At the head of a lamp tower, 1.6 m above the floor, one part joins four posts and holds the upper ends of four tubes. 20 a year; keep it light, as the machine tips easily.

From the tower's axis:
- posts at radius 112, at 12, 102, 192 and 282 degrees; 25 mm shoulders below, M16 ends 9 mm long, each taking a 1.2 mm washer and a 4 mm nut above
- lamp holders from below at radius 105, at 57, 147, 237 and 327 degrees; 24 mm tails, two M3 screws each, 42 mm apart, square to the radius
- four M4 pillars for a cover at radius 60, at 0, 90, 180 and 270 degrees
- an M4 earth stud on the axis

The cover encloses the part's edge and is 337 mm across inside. A strap may pull here sideways with 100 N.

Since the cover hides the edge, this can be a flat disc with no rim. It is laser cut from aluminium 5052, which puts nearly all the holes in with the outline and needs no former.

The posts' ends limit the thickness: 9 mm less washer and nut leaves 3.8 mm. I take 3 mm, so the nut is fully engaged with 0.8 mm to spare, and the M3 screws of the holders get six turns in tapped holes. In steel the disc would weigh 1.3 kg more, at the worst height.

The diameter is 335 mm, 1 mm clear of the cover all round. Posts pass through 16.5 mm holes and bear on their shoulders; the holders' tails get 24.5 mm. The cover's pillars are self-clinching standoffs in 7.1 mm holes, so the cover comes off without anyone holding a nut. The earth stud is pressed into 4 mm.

CAD program (FreeCAD, mm):

```python
"""Upper plate."""

import math
import FreeCAD as App
import Part
from FreeCAD import Vector

SIDES = (-1, 1)
AXES = (0, 90, 180, 270)
DIAGONALS = (45, 135, 225, 315)
CLEAR = {2: 2.2, 3: 3.4, 4: 4.5, 5: 5.5, 6: 6.6, 8: 9, 12: 12.2, 16: 16.5}
STANDOFF_HOLE = {3: 4.2, 4: 7.1, 6: 8.7}
STUD_HOLE = 4
TOWER_EARTH = (0, 0)
DISC_D = 340
DISC_T = 3
TOWER_TURN = 12  # degrees by which posts and tubes stand turned against the cover's pillars
POST_ANGLES, LAMP_ANGLES = [a + TOWER_TURN for a in AXES], [a + TOWER_TURN for a in DIAGONALS]
POST_R = 112
LAMP_R = 105
HOLDER_TAIL = 24
HOLDER_HOLES = 42
HOLDER_HOLE = HOLDER_TAIL + 0.5
NIPPLE_D = 16
COVER_T = 1.5
COVER_SCREW_R = 60
UPPER_D = DISC_D - 2 * COVER_T - 2  # inside the cover


def polar(radius, angle):
    return radius * math.cos(math.radians(angle)), radius * math.sin(math.radians(angle))


def turned(x, y, angle):
    point = App.Rotation(Vector(0, 0, 1), angle).multVec(Vector(x, y, 0))
    return point.x, point.y


POSTS = [polar(POST_R, a) for a in POST_ANGLES]
LAMPS = [polar(LAMP_R, a) for a in LAMP_ANGLES]
HOLDER_SCREWS = [turned(LAMP_R, s * HOLDER_HOLES / 2, a) for a in LAMP_ANGLES for s in SIDES]
COVER_SCREWS = [polar(COVER_SCREW_R, a) for a in AXES]


def holes(points, d):
    """Round holes, as cylinders to cut."""
    return [Part.makeCylinder(d / 2, DISC_T + 2, Vector(x, y, -1)) for x, y in points]


def tower_holes():
    return (
        holes(POSTS, CLEAR[NIPPLE_D])
        + holes(LAMPS, HOLDER_HOLE)
        + holes(HOLDER_SCREWS, 3)  # M3
        + holes([TOWER_EARTH], STUD_HOLE)
    )


plate = Part.makeCylinder(UPPER_D / 2, DISC_T)
plate = plate.cut(tower_holes() + holes(COVER_SCREWS, STANDOFF_HOLE[4]))

result = plate
Part.show(result)
```
